Lower half of a robotic mower's watertight housing, 20,000 a year, hosed and left outdoors. Datum: ground under mid-axle; x forward, y left, z up (mm).
Lid: z=156, 3 mm cord, 4.2 screws.
Wheel drives: 47 bores, x=0, z=112.5, faces y=±162, screws (±19,±23) off-axis; 140 N acts 43 outboard.
Cutter, x=175: 116 opening; a 120.8 ring, 3.4 deep, takes its rubber cuff.
Guard below, z=116: screws (76,0), (190,±135), (389,±78), five on R80 round the cutter every 65°.
Casters (338,±128): 15 mm bushes; magnetic stems rise to z=153, sensed from inside; screws ±20 in x.
Battery 72×115×53, from below, x=−63.5, base z=72; M16 socket x=−74; hatch screws (−88,±70), (−40,±70).
Seats: lift z=141.5 (72,34) (72,−32) (108,−32); link bracket z=131 (308,±31) (275,±31); main board z=138 (−93,±50) (−34,±50) (42,±62); nose board, modem z=131 (383,±28) (343,±42); caster sensors z=157.5 (338,±116) (338,±108.5).
Cables to hold: 6 mm at (100,−84), z=172; 4 mm at (130,−96) (230,−96) (145,−108) (245,−108), z=158, and (160,−120) (260,−120), z=165.
Bumper x=−128, z=97, y=±28, ±86. USB M16, vent M12: tail, y=±80, z=132.

A deep box with a seal groove, dozens of bosses and openings on four sides is a job for injection moulding. PP-GF30 takes up little water, so the sealing rim keeps its shape, and it costs less than nylon. Walls are 3 mm with 1.5° of draft; slides form both drive collars and the tail.

The floor lies at z 72 round battery and drives. Ahead of x 32 it steps up to 116, over cutter and casters. The battery bay is a pocket from below with a closed roof, so only the socket passes the wall.

The groove is 4 wide and 5 deep, and the lid's screws stand outside it. At each drive, 140 N × 43 mm = 6 N m pulls on screws 46 mm apart, about 65 N in each of two. Collars 12.5 mm deep give them thread.

Each caster stem has a turret closed by a 2.5 mm skin. The magnet is felt through it, and there is no hole to seal.

CAD program (build123d, mm):

```python
"""Tub."""

import math
from functools import cache
from build123d import *

SKIN = 2.5
WALL = 3
PILOT, CLEAR, BOSS = 3.3, 4.5, 8.4  # for thread-forming screws 4.2
SMALL_PILOT = 2.25
SMALL_BOSS = 6
COVE = WALL / 2
ROOT = 0.75
FITTING_PLAY = 0.3  # round fittings that a nut holds in a wall
WHEEL_R = 112.5
AXLE_Z = WHEEL_R
FLOOR_Z = 72
BAY_Z = 116
RIM_Z = 156
TUB_Y, TUB_NOSE, TUB_TAIL, STEP_X = 152, 405, -116, 32
TUB_PLAN = [(TUB_NOSE, 85, 30), (368, TUB_Y, 30), (-40, TUB_Y, 12), (-56, 110, 12), (TUB_TAIL, 110, 18)]
TUB_DRAFT, RIB_X = 1.5, (85, 135, 175, 215)
RIM_W, GROOVE_W, GROOVE_DEPTH, CORD = 6.5, 4, 5, 3
CORD_TOP = RIM_Z - GROOVE_DEPTH + 0.77 * CORD
EAR = 11.5  # rim screws from the wall
RIM_SCREWS = [(TUB_NOSE + EAR, 64, 0), (392, 132, 29), (325, TUB_Y + EAR, 90), (235, TUB_Y + EAR, 90), (145, TUB_Y + EAR, 90), (55, TUB_Y + EAR, 90),
              (-45, 159, 125), (-80, 110 + EAR, 90), (TUB_TAIL - EAR, 40, 180)]  # x, y, outward direction
BATTERY_X, BATTERY_TOP = -63.5, 125
BATTERY_BAY, BATTERY_LEAD, BATTERY_SOCKET = (73, 116), (-74, 0), (16, 9, 20, 6)  # socket: thread, its length, flange, its height
HATCH_SCREWS = [(-88, 70), (-40, 70)]
MOTOR_PAD_Y = 162
DRIVE_BORE = 47
MOTOR_SCREWS = [(x, z) for x in (-19, 19) for z in (-23, 23)]
BUMPER_PAD_X = -128
BUMPER_Z = 97
BUMPER_SCREWS = [(y, BUMPER_Z) for y in (28, 86)]
PORT_Y, PORT_Z, USB_D, VENT_D = 80, 132, 16, 12  # USB on the left, vent on the right
BOARD_Z = 138
MAIN_SCREWS = [(-93, 50), (-34, 50), (42, 62)]
NOSE_BOARD_Z = 131
NOSE_SCREWS = [(383, 28)]
MODEM_SCREWS = [(343, 42)]
LOOM_FORKS = [(100, -84, 172, 6), *[(x + dx, y, z, 4) for x, y, z in ((130, -96, 158), (145, -108, 158), (160, -120, 165)) for dx in (0, 100)]]  # x, y, z and diameter of the loom
SKIRT_MOUNTS = [(190, 203), (392, 172)]
CASTER_X = 338
CASTER_Y = 128
BUSH_TOP = 134
BUSH_D = 15
BUSH_EAR = 20
CASTER_DROP = 14
STEM_GROOVE = BUSH_TOP + CASTER_DROP
STEM_TOP = STEM_GROOVE + 5
TURRET_TOP = STEM_TOP + 1 + SKIN  # the tub is closed over each stem
SPINDLE_X = 175
LINK_X = 307
OPENING_R = 58
GUARD_SCREW_R = 80
SEAT_RING_R = OPENING_R + 2.4
SEAT_RING_Z = BAY_Z - 3.4
CUFF_LEAD = 0.7
BRACKET_Z, BRACKET_SCREWS = 131, [(LINK_X + 1, 31), (LINK_X - 32, 31)]
LIFT_AT = (100, 0)
LIFT_PLATE_Z = 141.5
LIFT_SCREWS = [(72, 34), (72, -32), (108, -32)]
HALL_AT = -15
HALL_SCREWS = (-3, 4.5)


def tan(degrees):
    return math.tan(math.radians(degrees))


def polar(r, degrees, x=0, y=0):
    return x + r * math.cos(math.radians(degrees)), y + r * math.sin(math.radians(degrees))


def pairs(spots):
    """Each spot (x, y, ...) and its twin on the right."""
    return [(x, side * y, *rest) for x, y, *rest in spots for side in (1, -1)]


def whole(half):
    """The closed outline of a symmetric half."""
    return [*half, *[(x, -y, r) for x, y, r in reversed(half) if y]]


def oblong(length, width, r, x=0, y=0):
    return [(x + sx * length / 2, y + sy * width / 2, r) for sx, sy in ((1, 1), (-1, 1), (-1, -1), (1, -1))]


def shifted(corners, by, keep_radii=False):
    """The counter-clockwise outline with each side moved inward by one distance, or by one for each side."""
    by = by if isinstance(by, list) else [by] * len(corners)
    moved = []
    for k, (x, y, r) in enumerate(corners):
        here = Vector(x, y)
        a, b = (here - Vector(corners[k - 1][:2])).normalized(), (Vector(corners[(k + 1) % len(corners)][:2]) - here).normalized()
        turn = a.cross(b).Z
        there = here + (b * by[k - 1] - a * by[k]) / turn
        moved.append((there.X, there.Y, r if keep_radii or not r else max(r - math.copysign(1, turn) * by[k], 0.5)))
    return moved


def outline(corners, z=0):
    """A closed wire of lines and corner arcs."""
    turns = []
    for k, (x, y, r) in enumerate(corners):
        here = Vector(x, y, z)
        a, b = ((Vector(*corners[j % len(corners)][:2], z) - here).normalized() for j in (k - 1, k + 1))
        half = math.radians(a.get_angle(b)) / 2
        turns.append((here + a * r / math.tan(half), here + (a + b).normalized() * (r / math.sin(half) - r), here + b * r / math.tan(half)))
    edges = []
    for (start, middle, end), after in zip(turns, turns[1:] + turns[:1]):
        if (start - end).length > 1e-6:
            edges.append(Edge.make_three_point_arc(start, middle, end))
        edges.append(Edge.make_line(end, after[0]))
    return Wire(edges)


def tiers(corners, steps):
    """A body over an outline; steps are (z, how far the outline is moved inward there)."""
    return Solid.make_loft([outline(shifted(corners, by), z) for z, by in steps], ruled=True)


def drafted(corners, z0, z1, draft=1.0, inset=0.0):
    """The outline at z0, drawn to z1 and narrowing on the way."""
    return tiers(corners, [(z0, inset), (z1, inset + abs(z1 - z0) * tan(draft))])


def prism(corners, z0, z1):
    return Solid.extrude(Face(outline(corners, z0)), (0, 0, z1 - z0))


def across(profile, y0, y1):
    """A side profile of (x, z) or (x, z, radius), drawn from y0 to y1."""
    return prism([(*p, 0)[:3] for p in profile], -y1, -y0).moved(Location(Plane.XZ))


def post(x, y, z0, z1, d, draft=0.5):
    """A round post, or the pin of a cored hole: d across at its tip z1, growing toward its root z0."""
    at = Plane((x, y, z0), z_dir=(0, 0, z1 - z0))
    if not draft:
        return Solid.make_cylinder(d / 2, abs(z1 - z0), at)
    return Solid.make_cone(d / 2 + abs(z1 - z0) * tan(draft), d / 2, abs(z1 - z0), at)


def bore(x, y, z0, z1, d):
    return post(x, y, z0, z1, d, 0)


def pilot(x, y, mouth, floor, d=PILOT):
    """A cored hole for a thread-forming screw."""
    return post(x, y, mouth, floor, d - 2 * abs(floor - mouth) * tan(0.5))


def turned(profile, x=0, y=0):
    """A profile of (radius, z) or (radius, z, corner radius), revolved about the upright through x, y."""
    return Solid.revolve(Face(outline([(*p, 0)[:3] for p in profile])).moved(Location(Plane.XZ)), 360, Axis.Z).moved(Pos(x, y))


def fin(a, b, root, tip, thick=1.8):
    """A rib from a to b in plan, thick at its free edge and drafted toward its root."""
    run = Vector(b) - Vector(a)
    at = Location((Vector(a) + Vector(b)) / 2, (0, 0, math.degrees(math.atan2(run.Y, run.X))))
    return drafted(oblong(run.length, thick, 0), tip, root, -0.5).moved(at)


def creases(body, inside=True, least=25):
    """The edges at which the surface turns by so many degrees at least: the inside corners, or else the outside ones."""
    sides = {}
    for face in body.faces():
        for edge in face.edges():
            sides.setdefault(edge, []).append((face.normal_at(edge @ 0.5), edge % 0.5))
    return [edge for edge, ((a, run), *others) in sides.items() for b, _ in others if a.get_angle(b) >= least and (a.cross(b).dot(run) < 0) == inside]


def eased(body, r, where=lambda at: True):
    """The body with its outside corners rounded; where picks them by their middles. Those of a room are the inside corners of the piece round it."""
    return body.solid().fillet(r, [edge for edge in creases(body, False) if where(edge @ 0.5)])


LEAN = tan(1.5)
DRIVES = [Pos(0, side * MOTOR_PAD_Y, AXLE_Z) * Rot(-90 * side, 0, 0) for side in (1, -1)]
ON_TAIL = [Pos(BUMPER_PAD_X, side * y, z) * Rot(0, -90, 0) for y, z in BUMPER_SCREWS for side in (1, -1)]
PORTS = [Pos(TUB_TAIL + (RIM_Z - PORT_Z) * LEAN, side * PORT_Y, PORT_Z) * Rot(0, -90 - TUB_DRAFT, 0) for side in (1, -1)]
CLAMP_SCREWS = [polar(GUARD_SCREW_R, 65 * k, SPINDLE_X) for k in range(-2, 3)]
GUARD_SCREWS = [*CLAMP_SCREWS, (LIFT_AT[0] - 24, 0), *pairs([(SKIRT_MOUNTS[0][0], 135), (SKIRT_MOUNTS[1][0] - 3, 78)])]
BUSH_SCREWS = [(CASTER_X + dx, side * CASTER_Y) for side in (1, -1) for dx in (BUSH_EAR, -BUSH_EAR)]
BAY_PLAN = oblong(*BATTERY_BAY, 5, BATTERY_X)
CASTER_HALLS = [Pos(CASTER_X, side * (CASTER_Y + HALL_AT), TURRET_TOP + 1) * Rot(0, 0, -90 * side) for side in (1, -1)]


def rim_ears(z0, z1):
    return [prism(oblong(13, 12, 5, -0.5), z0, z1).fuse(prism(oblong(6, 12, 0, -4), z0, z1)).moved(Location((x, y, 0), (0, 0, math.copysign(turn, y))))
            for x, y, turn in pairs(RIM_SCREWS)]


def tub_room(wall=WALL):
    thinner = WALL - wall
    room = drafted(whole(TUB_PLAN), RIM_Z, FLOOR_Z + wall, TUB_DRAFT, wall)
    room -= across([(STEP_X - 1.5 + thinner, FLOOR_Z), (500, FLOOR_Z), (500, BAY_Z + wall), (STEP_X + thinner, BAY_Z + wall, 3 + wall)], -200, 200)
    return room - eased(drafted(BAY_PLAN, BATTERY_TOP + wall, FLOOR_Z, -1, -wall), COVE + wall, lambda at: at.Z > BATTERY_TOP)


@cache
def make_tub():
    plan, floor = whole(TUB_PLAN), BAY_Z + WALL
    with BuildPart() as tub:
        add(drafted(plan, RIM_Z, FLOOR_Z, TUB_DRAFT))
        add(tiers(plan, [(RIM_Z - 8, 0.3 - RIM_W), (RIM_Z - WALL, -RIM_W), (RIM_Z, -RIM_W)]))
        fillet(creases(tub.part), COVE)
        add(rim_ears(RIM_Z - WALL, RIM_Z))
        # the floor rises over cutter and casters; the sides stay low as far forward as x 135
        rise = across([(STEP_X + 1.5, FLOOR_Z - 1), (500, FLOOR_Z - 1), (500, BAY_Z), (STEP_X + WALL, BAY_Z, 3)], -200, 200)
        add(eased(drafted(plan, BAY_Z + 1, FLOOR_Z - 2, -0.5, 4.4) & rise, COVE, lambda at: at.Z > FLOOR_Z), mode=Mode.SUBTRACT)
        add(across([(135, FLOOR_Z - 1), (500, FLOOR_Z - 1), (500, BAY_Z), (165, BAY_Z)], -200, 200), mode=Mode.SUBTRACT)
        add(eased(tub_room(), COVE, lambda at: at.Z < RIM_Z - 1), mode=Mode.SUBTRACT)
        groove = drafted(plan, RIM_Z, RIM_Z - GROOVE_DEPTH, 1, -GROOVE_W) - drafted(plan, RIM_Z, RIM_Z - GROOVE_DEPTH, -1)
        add(eased(groove, ROOT, lambda at: at.Z < CORD_TOP), mode=Mode.SUBTRACT)
        add([bore(x, y, RIM_Z - WALL, RIM_Z, CLEAR) for x, y, _ in pairs(RIM_SCREWS)], mode=Mode.SUBTRACT)
        add(eased(drafted(BAY_PLAN, BATTERY_TOP, FLOOR_Z - 1, -1), COVE, lambda at: at.Z > FLOOR_Z), mode=Mode.SUBTRACT)  # battery bay, from below
        # ribs, bosses, collars for the wheel drives and a blind turret over each caster, all rounded at their roots
        ribs = [*[fin((x, -y), (x, y), floor - 1, floor + 9, 2) for x, y in ((272, 149), (360, 147.5))], *[fin((272, y), (360, y), floor - 1, floor + 9, 2) for y in (-90, -60, 0, 60, 90)],
                *[fin((x, side * 140), (x, side * 150), floor - 1, RIM_Z - 6, 2) for x in (*RIB_X, 292) for side in (1, -1)], fin((0, -148), (0, 148), FLOOR_Z + 2, FLOOR_Z + 14, 2),
                *[fin((-26, y), (STEP_X, y), FLOOR_Z + 2, FLOOR_Z + 14, 2) for y in (-120, -90, -50, -17, 17, 50, 90, 120)],
                *[fin((x, y - d / 2 - 3), (x, y + d / 2 + 3), floor - 1, z + d, 2) for x, y, z, d in LOOM_FORKS]]
        bosses = [*[(x, y, floor, BRACKET_Z, BOSS, PILOT) for x, y in pairs(BRACKET_SCREWS)], *[(x, y, floor, LIFT_PLATE_Z, BOSS, PILOT) for x, y in LIFT_SCREWS],
                  *[(x, y, floor if x > STEP_X else BATTERY_TOP + WALL, BOARD_Z, SMALL_BOSS, SMALL_PILOT) for x, y in pairs(MAIN_SCREWS)],
                  *[(x, y, floor, NOSE_BOARD_Z, SMALL_BOSS, SMALL_PILOT) for x, y in pairs(NOSE_SCREWS + MODEM_SCREWS)]]
        collar = post(0, 0, -12.5, 0, DRIVE_BORE + 8, 1).fuse(*[post(x, z, -12.5, 0, BOSS, 1) for x, z in MOTOR_SCREWS])
        add([*ribs, *[collar.moved(at) for at in DRIVES], *[post(0, 0, -14.5, 0, BOSS).moved(at) for at in ON_TAIL], *[post(x, y, root - 1, top, d) for x, y, root, top, d, _ in bosses],
             *[post(x, y, FLOOR_Z + 1, FLOOR_Z + 15, BOSS) for x, y in pairs(HATCH_SCREWS)], *[post(x, y, floor - 1, BAY_Z + 14.5, BOSS) for x, y in GUARD_SCREWS],
             *[post(x, y, floor - 1, TURRET_TOP, BUSH_D + 5.6) for x, y in pairs([(CASTER_X, CASTER_Y)])]])
        fillet([edge for edge in creases(tub.part, least=45) if (edge @ 0.5).Z < CORD_TOP - WALL], ROOT)
        # round each turret: the bosses of its bush and of its lift sensor
        add([post(x, y, floor - 1, BAY_Z + 14.5, BOSS) for x, y in BUSH_SCREWS])
        for (x, y), at in zip(pairs([(CASTER_X, CASTER_Y)]), CASTER_HALLS):
            down = BAY_Z - at.position.Z
            add([fin(polar(9, turn, x, y), polar(BUSH_EAR, turn, x, y), floor - 1, BAY_Z + 14.5) for turn in (0, 180)])
            add([part.moved(at) for part in (*[post(u, 0, down + 2, 0, SMALL_BOSS) for u in HALL_SCREWS], fin((HALL_SCREWS[0] - 4, 0), (HALL_SCREWS[1], 0), down + 2, -1, 3))])
            holes = [hole.moved(at) for u in HALL_SCREWS for hole in (pilot(u, 0, 0, -9.5, SMALL_PILOT), post(u, 0, down, -12, 2.8))]
            add([*holes, post(x, y, BAY_Z, TURRET_TOP - SKIN, BUSH_D - 0.2)], mode=Mode.SUBTRACT)
        add(turned([(0, BAY_Z), (SEAT_RING_R + 0.05, BAY_Z), (SEAT_RING_R, SEAT_RING_Z, CUFF_LEAD), (0, SEAT_RING_Z)], SPINDLE_X))  # the ring for the bellows' cuff
        # openings: the cutter, the battery's socket, the USB port and the vent, the wheel drives
        add([post(SPINDLE_X, 0, SEAT_RING_Z, BAY_Z, 2 * OPENING_R, 1), bore(SPINDLE_X, 0, BAY_Z, floor, 2 * OPENING_R), bore(*BATTERY_LEAD, BATTERY_TOP, BATTERY_TOP + WALL, BATTERY_SOCKET[0] + FITTING_PLAY),
             *[bore(0, 0, -6, 2, d + FITTING_PLAY).moved(at) for at, d in zip(PORTS, (USB_D, VENT_D))]], mode=Mode.SUBTRACT)
        holes = [bore(0, 0, -20, 0, DRIVE_BORE).fuse(bore(0, 0, -1.55, 0, DRIVE_BORE + 5.4)), *[pilot(x, z, 0, -11.4) for x, z in MOTOR_SCREWS]]
        add([hole.moved(at) for at in DRIVES for hole in holes], mode=Mode.SUBTRACT)
        # cored holes for the screws, and a notch in each fork for its loom
        add([*[pilot(x, y, top, root + 0.2, d) for x, y, root, top, _, d in bosses], *[pilot(x, y, BAY_Z, BAY_Z + 12) for x, y in GUARD_SCREWS + BUSH_SCREWS],
             *[pilot(x, y, FLOOR_Z, FLOOR_Z + 12.5) for x, y in pairs(HATCH_SCREWS)], *[pilot(0, 0, 0, -12.5).moved(at) for at in ON_TAIL]], mode=Mode.SUBTRACT)
        add([fin((x - 4, y), (x + 4, y), z + d, z - d / 2 - 0.1, d + 0.1) for x, y, z, d in LOOM_FORKS], mode=Mode.SUBTRACT)
    return tub.part


result = make_tub()
```
